This part is the middle of a micro servo's body. It holds the motor and carries off its heat. Datum: centre of the body, lower face z = 0.

- Plastic covers, 22.9 × 12.0 mm in plan, close on it at z = 0 and z = 10.6. Its sides must not stand out past them.
- Motor: 8.0 mm across, upright at x = 6.1, entering from below; it sheds about 0.8 W.
- Four 1.4 mm screws pass through at (±10.05, ±4.6).
- Pegs 1.2 mm across and 1.2 long enter from both faces at (2.4, ±4.4).
- An angle sensor 7.9 mm across hangs at x = −5.6, between two legs that reach y = ±4.6.
- A boss 3.7 mm wide hangs 1.3 mm below the upper face, from the sensor to the motor.
- The lead, three 1.3 mm wires side by side, leaves under the end wall at x = −11, y = 0. The lower cover squeezes it by 0.2 mm against the lower face.
- Dry outdoor use; 60,000 a year.

Heat decides the material: aluminium 6063 spreads the motor's 0.8 W over the whole outside. Everything inside stands upright, so one constant section serves the full height. I extrude it, saw it to 10.6 mm, mill the holes, the pocket and the two edges at the lead, and anodise it.

The pocket is 8.1 mm, which leaves 0.05 mm a side for glue and 1.85 mm of metal at each flank. A room with 1.0 mm walls takes the sensor and its legs. A neck 4.2 mm wide joins room and pocket, because the hanging boss passes there.

The outside is 22.7 × 11.8 mm, 0.1 mm behind the covers on each side. That alone is not enough: an extrusion this size may come out 0.2 mm over size, which uses all of it, and the pegs have 0.05 mm of play a side, so a metal edge could stand out. The outside must therefore be ordered at +0/−0.2 mm, and a fixture must centre the covers on it while the screws are driven. Screw holes are 1.6 mm, which leaves 0.5 mm outside them, the thinnest place, and 0.4 mm at the profile's lower limit. Peg holes are 1.3 mm and chamfered at both faces; the pocket has a 0.3 mm lead-in below for the motor.

The lead is squeezed against the lower face of the end wall and bends away at its edges, which would cut the insulation if they were left sharp from the saw. Both edges are therefore rounded to 0.2 mm before the part is anodised, over a width of 4.5 mm, 0.3 mm more than the lead on each side. The 0.6 mm left flat between them still backs the squeeze at x = −11.

CAD program (FreeCAD, mm):

```python
"""Middle case. Drawn with its lower face at z = 3.7, not at z = 0; x and y are the brief's."""

import math
import FreeCAD as App
import Part
from FreeCAD import Vector

LENGTH = 22.9
WIDTH = 12.0
LOWER_SEAM, UPPER_SEAM = 3.7, 14.3
FLOOR_R = 0.2
LEAD_IN = 0.2
OUTPUT_X = -5.6
STAGES = [(0.2, 10, 47, 0.8), (0.3, 9, 31, 0.9), (0.3, 9, 31, 1.3), (0.3, 9, 31, 2.1)]
CENTRES = [module * (pinion + wheel) / 2 for module, pinion, wheel, face in STAGES]
PIN_X = OUTPUT_X + CENTRES[3]
MOTOR_X = PIN_X + CENTRES[0]
SCREW_INSET = 1.4
SCREW_PITCH = (LENGTH - 2 * SCREW_INSET, WIDTH - 2 * SCREW_INSET)
SCREWS = [(sx * SCREW_PITCH[0] / 2, sy * SCREW_PITCH[1] / 2) for sx, sy in ((-1, -1), (1, -1), (1, 1), (-1, 1))]
SCREW_HOLE = 1.6
PEGS = [(2.4, side * 4.4) for side in (-1, 1)]
PEG_HOLE = 1.3
MIDDLE_INSET, MIDDLE_R = 0.1, 0.4  # the plastic parts stand a little proud of it at both seams
MIDDLE_LENGTH, MIDDLE_WIDTH = LENGTH - 2 * MIDDLE_INSET, WIDTH - 2 * MIDDLE_INSET
MIDDLE_WALL, MIDDLE_BOSS_R, VOID_R = 1.0, 1.5, 0.4
VOID_END_X, NECK_WIDTH, POCKET_D, POCKET_LEAD_IN = 0.9, 4.2, 8.1, 0.3
LEAD_EDGE_R, LEAD_EDGE_WIDTH = 0.2, 4.5  # the cutter may run out a little beyond this width

height = UPPER_SEAM - LOWER_SEAM
bend = 1 - math.sqrt(0.5)


def rounded_prism(corners):
    """A prism from seam to seam; its corners are square, each given as (x, y, radius)."""
    edges = []
    for i, (x, y, r) in enumerate(corners):
        next_x, next_y, next_r = corners[(i + 1) % len(corners)]
        corner = Vector(x, y, LOWER_SEAM)
        before = Vector(corners[i - 1][0], corners[i - 1][1], LOWER_SEAM)
        after = Vector(next_x, next_y, LOWER_SEAM)
        back = (before - corner).normalize()
        ahead = (after - corner).normalize()
        if r > 0:
            middle = corner + (back + ahead) * (bend * r)
            edges.append(Part.Arc(corner + back * r, middle, corner + ahead * r).toShape())
        edges.append(Part.LineSegment(corner + ahead * r, after - ahead * next_r).toShape())
    return Part.Face(Part.Wire(edges)).extrude(Vector(0, 0, height))


# The middle case in plan: a room for the potentiometer, and a neck to the motor's pocket
x, y = MIDDLE_LENGTH / 2, MIDDLE_WIDTH / 2
case = rounded_prism([(-x, -y, MIDDLE_R), (x, -y, MIDDLE_R), (x, y, MIDDLE_R), (-x, y, MIDDLE_R)])

room_x, room_y = x - MIDDLE_WALL, y - MIDDLE_WALL
boss_x = LENGTH / 2 - SCREW_INSET - MIDDLE_BOSS_R
boss_y = WIDTH / 2 - SCREW_INSET - MIDDLE_BOSS_R
lower_half = [
    (-room_x, -boss_y, FLOOR_R),
    (-boss_x, -boss_y, MIDDLE_BOSS_R),
    (-boss_x, -room_y, FLOOR_R),
    (VOID_END_X, -room_y, VOID_R),
    (VOID_END_X, -NECK_WIDTH / 2, VOID_R),
    (MOTOR_X, -NECK_WIDTH / 2, 0),
]
upper_half = [(x, -y, r) for x, y, r in reversed(lower_half)]
case = case.cut(rounded_prism(lower_half + upper_half))

# The motor's pocket and its lead-in, turned to put their seam lines in the open neck
motor = Vector(MOTOR_X, 0, LOWER_SEAM)
for tool in (
    Part.makeCylinder(POCKET_D / 2, height, motor),
    Part.makeCone(POCKET_D / 2 + POCKET_LEAD_IN, POCKET_D / 2, POCKET_LEAD_IN, motor),
):
    tool.rotate(motor, Vector(0, 0, 1), 180)
    case = case.cut(tool)

# Screw and peg holes, and the lead-ins of the peg holes
for x, y in SCREWS:
    case = case.cut(Part.makeCylinder(SCREW_HOLE / 2, height, Vector(x, y, LOWER_SEAM)))
for x, y in PEGS:
    case = case.cut(Part.makeCylinder(PEG_HOLE / 2, height, Vector(x, y, LOWER_SEAM)))
    case = case.cut(Part.makeCone(PEG_HOLE / 2 + LEAD_IN, PEG_HOLE / 2, LEAD_IN, Vector(x, y, LOWER_SEAM)))
    case = case.cut(Part.makeCone(PEG_HOLE / 2, PEG_HOLE / 2 + LEAD_IN, LEAD_IN, Vector(x, y, UPPER_SEAM - LEAD_IN)))

# Lower edges of the end wall, outer and inner, rounded where the squeezed lead bends away
for x, r in ((-MIDDLE_LENGTH / 2, LEAD_EDGE_R), (MIDDLE_WALL - MIDDLE_LENGTH / 2, -LEAD_EDGE_R)):
    y = -LEAD_EDGE_WIDTH / 2
    start = Vector(x, y, LOWER_SEAM + LEAD_EDGE_R)
    middle = Vector(x + bend * r, y, LOWER_SEAM + bend * LEAD_EDGE_R)
    end = Vector(x + r, y, LOWER_SEAM)
    outside = Vector(x - r, y, LOWER_SEAM - LEAD_EDGE_R)
    profile = Part.Wire([
        Part.Arc(start, middle, end).toShape(),
        Part.LineSegment(end, outside).toShape(),
        Part.LineSegment(outside, start).toShape(),
    ])
    case = case.cut(Part.Face(profile).extrude(Vector(0, LEAD_EDGE_WIDTH, 0)))

result = case
Part.show(result)
```
